Job: a backstop for strip that whips while it is fed, at an idle station between two bending tools. One is needed on each side of the die's centre line, so two a year.

Datum is the die's exit end and centre line; the other side is the mirror image. The clamp pad has a cut-out here from x 306 to 373, reaching in to y 55 with 5 mm inside corners; beyond it the pad's edge is at y 73. The stop must fill the cut-out too, or the strip can dip into it. Openings for the moving tools end at x 301.5 and start again at x 379.5.

Pad and stop share one soft steel carrier, 31 mm thick, free behind. The clamped strip lies 30 mm above it; stay 5 to 15 mm below the strip. Sharp, oily strip edges rub on the stop with under 100 N.

One shape can serve both sides if it works either way up, and that rules the design. The rail is a flat plate, 20 mm thick, with square rims and two M8 threads right through. Turned over, it is its own mirror image. It is screwed from behind through the carrier, so no screw head shows on either face.

At 20 mm it stands 10 mm below the clamped strip. A tongue fills the pad's cut-out with 0.5 mm to spare all round and the same 5 mm corners. The body runs from x 303 to 378, 1.5 mm short of each tool opening, and out to y 97.

The load is slight and the rubbing is not, so it is D2. The blank is faced and tapped, hardened, ground, and only then wire-cut, which keeps the tongue's small gap true after hardening.

The part in build123d (millimetres):

```python
"""Long rail."""

from typing import NamedTuple
from build123d import *

UP = (Align.CENTER, Align.CENTER, Align.MIN)


def rounded(corners, radius):
    """Corners as (x, y, radius); those that name a radius keep it."""
    return [(*corner, radius)[:3] for corner in corners]


INSERT_T = 20
LONG_RAIL = rounded([(303, 73.5), (306.5, 73.5), (306.5, 55.5, 5), (372.5, 55.5, 5), (372.5, 73.5), (378, 73.5), (378, 97), (303, 97)], 1)
LONG_RAIL_SCREWS = [(321, 66), (344, 66)]
THREAD_PITCH = {4: 0.7, 6: 1, 8: 1.25, 10: 1.5, 12: 1.75, 16: 2}
TAP_DRILL = {4: 3.3, 6: 5, 8: 6.8, 10: 8.5, 12: 10.2, 16: 14}


class Holes(NamedTuple):
    """One row of a hole chart."""
    kind: str  # jig (drilled first of all), drill, flat (flat-bottomed), tap, ream, and last wire, sink (both spark-eroded) or grind
    d: float
    at: list
    depth: float = 0  # 0: through
    back: bool = False  # measured from the back


def tapped(m, at, depth, back=False, vented=False):
    return [Holes("drill", TAP_DRILL[m], at, 0 if vented else depth + 3 * THREAD_PITCH[m], back), Holes("tap", m, at, depth, back)]


LONG_RAIL_HOLES = tapped(8, LONG_RAIL_SCREWS, 0, vented=True)


def outline(corners, gap=0):
    """A polygon with a radius at each corner, grown by a gap."""
    with BuildSketch() as sketch:
        turning = sum(a[0] * b[1] - a[1] * b[0] for a, b in zip(corners, corners[1:] + corners[:1]))
        Polygon(*[corner[:2] for corner in (corners if turning > 0 else corners[::-1])], align=None)
        for x, y, radius in corners:
            fillet(sketch.vertices().sort_by_distance((x, y, 0))[0], radius)
        if gap:
            offset(amount=gap)
    return sketch.sketch


shape = outline(LONG_RAIL)
thickness = INSERT_T
chart = LONG_RAIL_HOLES
openings = ()
edge = 0

with BuildPart() as piece:
    extrude(shape, thickness, dir=(0, 0, 1))
    if edge:
        chamfer(piece.edges().filter_by(Plane.XY), edge)
    for row in chart:
        depth = row.depth or thickness
        with Locations(*[(x, y, 0 if row.back else thickness - depth) for x, y in row.at]):
            Cylinder(row.d / 2, depth, align=UP, mode=Mode.SUBTRACT)
    for corners, gap in openings:
        extrude(outline(corners, gap), thickness, dir=(0, 0, 1), mode=Mode.SUBTRACT)

result = piece.part
```
